Lower suspension link for a four-wheeled rover, eight a year. Datum is the inner pivot axis, with y outward and z up.

The outer pivot axis is parallel, 81 mm away. At both ends the link sits in a fork 68 mm wide on an 8 mm pin. Plain bushes go in from each side: 10 mm outside, 10 mm long, with a 15 mm flange 1 mm thick.

The link must stop itself at 1 degree below level and 19 degrees above. For the lower stop there is a frame rail, its underside 13 mm above the datum and its outer face 14 mm inboard. For the upper stop there is a 12 mm rubber sleeve across the fork, centred 19.2 mm out and 20.9 mm up.

Loads are 2 kN along the link and, against the upper stop, 370 N upward at the outer axis. Sand, knocks, and a very tight mass limit.

One milled piece of 6061-T6 gives two parallel bores and both stops without a weld to distort them. It is anodised.

The body is 65.8 mm wide. With two bush flanges that leaves 0.2 mm of play in the fork. It is 15 mm thick, which puts 2.5 mm round the 10 mm bores.

A window with 10 mm corners leaves two side arms, 8 mm wide, and saves about 125 g. On the upper stop the sleeve bears on the flat top, 25 mm out. The bending there is 370 N × 56 mm = 21 N m, and the two arms have a modulus of 600 mm³, so the stress is 35 MPa.

For the lower stop a heel 20 mm wide runs 20 mm inboard of the pivot. Its end is built up to 12.65 mm above the axis, so it touches the rail at 1 degree below level. Its roots have 9 mm radii.

CAD program (CadQuery, mm):

```python
"""Wishbone."""

import math
import cadquery as cq

LEAD_IN = 0.5
PROFILE = 20
LOW_Z = 210
POST_OFF = 42  # from the link's middle to the middle of each side of a fork
BAR_T = 16
FORK = 2 * POST_OFF - BAR_T  # the gap in the fork, the same at both ends
KNUCKLE_W = FORK - 2.2  # leaves room for two bush flanges
PIVOT_Y = 109
LOWER_IN = (PIVOT_Y, 187)
LOWER_L = 81
LOWER_RISE = 4
DROOP = -5
HEEL = (20, 12)
HEEL_W = 20
BUSH_OD = 10
WISHBONE_T = 15


def reach(start, length, angle):
    return start[0] + length * math.cos(math.radians(angle)), start[1] + length * math.sin(math.radians(angle))


HEEL_H = LOW_Z - PROFILE / 2 - reach(LOWER_IN, -HEEL[0], LOWER_RISE + DROOP)[1]

middle = cq.Workplane("XY", origin=(0, LOWER_L / 2, 0))
window = middle.box(KNUCKLE_W - 16, LOWER_L - WISHBONE_T - 2, WISHBONE_T).edges("|Z").fillet(10)
heel = cq.Workplane("XY", origin=(0, -HEEL[0] / 2, 0)).box(HEEL_W, HEEL[0], WISHBONE_T)
heel_corners = cq.selectors.BoxSelector(
    (-HEEL_W / 2 - 1, -WISHBONE_T / 2 - 1, -1), (HEEL_W / 2 + 1, -WISHBONE_T / 2 + 1, 1)
)

wishbone = (
    middle.box(KNUCKLE_W, LOWER_L + WISHBONE_T, WISHBONE_T)
    .edges("|Z")
    .fillet(1)
    .cut(window)
    .union(heel)
    .edges(heel_corners)
    .fillet(9)
)

heel_block = (
    cq.Workplane("XY", origin=(0, -(HEEL[0] + HEEL[1]) / 2, 0))
    .rect(HEEL_W, HEEL[0] - HEEL[1])
    .extrude(HEEL_H)
)
wishbone = wishbone.union(heel_block)

bush_seats = (
    cq.Workplane("YZ")
    .pushPoints([(0, 0), (LOWER_L, 0)])
    .circle(BUSH_OD / 2)
    .extrude(KNUCKLE_W / 2, both=True)
)
wishbone = wishbone.cut(bush_seats).faces("<X or >X").edges("%CIRCLE").chamfer(LEAD_IN)

result = wishbone
```
